A conductor is to take 1 A firing pulses from a wafer's central pad, 4 mm across, to a tube in the capsule's wall. Take the pad's centre as origin, with z up and x towards the tube. An insulating plunger with a 0.6 mm bore presses on the conductor's end with 3.5 N, its underside about 0.3 mm above the pad. The way out is a notch, 1.4 mm wide, in a holder of 3.4 mm radius; its floor is at z = 5.1 mm, but at 6.6 mm during assembly. A copper roof lies at z = 8.6 mm. Insulating sleeve of 1.1 mm outside diameter covers the run. The tube starts at x = 27 mm on z = 4.1 mm, with a 0.8 mm bore 7.4 mm deep, and is crimped. Yearly quantity: 20,000.

Fine silver makes a clean pressure contact and is soft enough to bend and crimp. The 0.5 mm wire has 0.2 mm² of section, ample for 1 A pulses, and slides through the plunger's bore.

A head, 1 mm across and 0.3 mm high, can't pass that bore, so the plunger presses it onto the pad. It is formed while the wire is straight; the other pieces are then threaded on from the tail before bending.

The wire rises to z = 7.5 mm. There the sleeve clears the notch's floor by 0.35 mm during assembly, and the copper roof by 0.55 mm. It runs out to x = 5 mm, past the holder, then drops at 45° to the tube's axis. All bends lie in one plane with a 1.2 mm radius, over twice the wire's diameter. The tail reaches 7.2 mm into the tube and stops 0.2 mm short of the bore's end.

The model, in FreeCAD:

```python
"""Gate wire."""

from math import radians, sin, tan
import FreeCAD as App
import Part
from FreeCAD import Vector

ANODE_H = 10
CERAMIC_D = 64.5
GATE_Z = 17
DISC_T = 2.4
WAFER_T = 0.5
PIN_OUT = 2.75
TUBE_L = 8
TUBE_DEPTH = 7.4
WIRE_D, HEAD_D, HEAD_H, WIRE_BEND = 0.5, 1, 0.3, 1.2
WIRE_Z, JOG_X, JOG_ANGLE, END_GAP = 20.4, 5, 45, 0.2
WAFER_Z = ANODE_H + DISC_T
PAD_Z = WAFER_Z + WAFER_T
TUBE_X = CERAMIC_D / 2 + PIN_OUT - TUBE_L
WIRE_END = TUBE_X + TUBE_DEPTH - END_GAP


def fillet_polyline(points, radius):
    """A wire through the points, with its corners rounded."""
    edges = []
    start = points[0]
    for before, corner, after in zip(points, points[1:], points[2:]):
        u = (before - corner).normalize()
        v = (after - corner).normalize()
        half = u.getAngle(v) / 2
        setback = radius / tan(half)
        arc_start = corner + u * setback
        arc_mid = corner + (u + v).normalize() * (radius / sin(half) - radius)
        arc_end = corner + v * setback
        edges.append(Part.LineSegment(start, arc_start).toShape())
        edges.append(Part.Arc(arc_start, arc_mid, arc_end).toShape())
        start = arc_end
    edges.append(Part.LineSegment(start, points[-1]).toShape())
    return Part.Wire(edges)


def gate_run(d, start_z, end_x):
    """Up from the pad, out of the holder, down to the tube's axis and along it into the tube."""
    high, low = WIRE_Z - PAD_Z, GATE_Z - PAD_Z
    start = Vector(0, 0, start_z - PAD_Z)
    path = fillet_polyline([
        start,
        Vector(0, 0, high),
        Vector(JOG_X, 0, high),
        Vector(JOG_X + (high - low) / tan(radians(JOG_ANGLE)), 0, low),
        Vector(end_x, 0, low),
    ], WIRE_BEND)
    profile = Part.Wire(Part.makeCircle(d / 2, start))
    return path.makePipeShell([profile], True, False)


wire = gate_run(WIRE_D, PAD_Z, WIRE_END)
head = Part.makeCylinder(HEAD_D / 2, HEAD_H)

result = wire.fuse(head)
Part.show(result)
```
